- Seals a removable hatch lid against splashes and mud; 20 are needed a year.
- It lies between a flat steel rim and a 3 mm sheet lid. Steel spacers, 12 mm across, hold these exactly 2 mm apart at every screw.
- Datum: the middle stern screw; x across, y forward.
- Rim: x ±175.5, y -15.7 to 704.5. Its opening: x ±145.5, y 14.3 to 674.5, with 20 mm corners. Nothing may reach into the opening, through which a battery is lifted.
- Spacers at x -100, 0 and 100, y 0; x ±158, y 51, 221, 361 and 501; x ±138, y 689.
- The lid is opened for service and closed again on the same seal.

With the gap fixed at 2 mm by steel, the seal's squeeze depends only on its own thickness. I choose 3 mm closed-cell foam: it closes by a third, enough to take up small waves in a welded rim, and the screws can't crush it further. Closed cells don't soak up water.

The ring covers the rim's full 30 mm width and has the same opening. Holes of 12.25 mm clear the spacers, which also locate it. The narrowest land beside a hole is 6.4 mm, on the inner side at x ±158, so foam still stands between every screw and the hull's inside.

It is laser-cut in one piece, so there is no joint to leak, and twenty a year need no cutting die.

The part in FreeCAD (millimetres):

```python
"""Lid gasket. The origin lies 251 mm forward of the brief's datum, the middle stern screw."""

from math import atan2, degrees, radians, sin

import FreeCAD as App
import Part
from FreeCAD import Vector


def heading(start, end):
    return degrees(atan2(end[1] - start[1], end[0] - start[0]))


DRILLED = 0.25
CRUSH_D = 12
CRUSH_HOLE = CRUSH_D + DRILLED
HULL_X = 178
HULL_T = 2.5
HULL_IN = HULL_X - HULL_T
HULL_TOP, BELLY, STERN, BOW = 387, 90, -416, 456
HULL_LINE = [(-268, HULL_TOP), (STERN, 300), (STERN, 178), (-320, BELLY), (280, BELLY), (BOW, 232), (BOW, HULL_TOP)]  # the hull's outline from the side, as (y, z); it sets the rim's ends
SLOPE = heading(HULL_LINE[1], HULL_LINE[0])
RIM_W = 30
HATCH_R = 20
RIM_Y = (HULL_LINE[0][0] + HULL_T * sin(radians(SLOPE)), BOW - HULL_T)
GASKET_T = 3
LID_SCREWS = [(x, -251) for x in (-100, 0, 100)]  # the screws at FRAME_BOLTS hold the rest of the lid
TUBE = 20
FRAME_X = 168
RAIL_X = FRAME_X - TUBE / 2
BOLTED_SLEEPER_Y = 438
RAIL_BOLTS_Y, SLEEPER_BOLT_X = (-200, -30, 110, 250), 138
FRAME_BOLTS = [(x, y) for x in (-RAIL_X, RAIL_X) for y in RAIL_BOLTS_Y] + [(x, BOLTED_SLEEPER_Y) for x in (-SLEEPER_BOLT_X, SLEEPER_BOLT_X)]


def holes(spots, diameter, height):
    return [Part.makeCylinder(diameter / 2, height, Vector(x, y, 0)) for x, y in spots]


def span(width, ends, height, radius=0):
    """A plate that is centred across X and runs between two values of Y."""
    plate = Part.makeBox(width, ends[1] - ends[0], height, Vector(-width / 2, ends[0], 0))
    if radius:
        corners = [e for e in plate.Edges if e.BoundBox.ZLength > height / 2]
        plate = plate.makeFillet(radius, corners)
    return plate


thickness = GASKET_T
lid_hole = CRUSH_HOLE
frame_hole = CRUSH_HOLE

frame = span(2 * HULL_IN, RIM_Y, thickness)
frame = frame.cut(span(2 * (HULL_IN - RIM_W), (RIM_Y[0] + RIM_W, RIM_Y[1] - RIM_W), thickness, HATCH_R))
frame = frame.cut(holes(LID_SCREWS, lid_hole, thickness))
frame = frame.cut(holes(FRAME_BOLTS, frame_hole, thickness))

result = frame
Part.show(result)
```
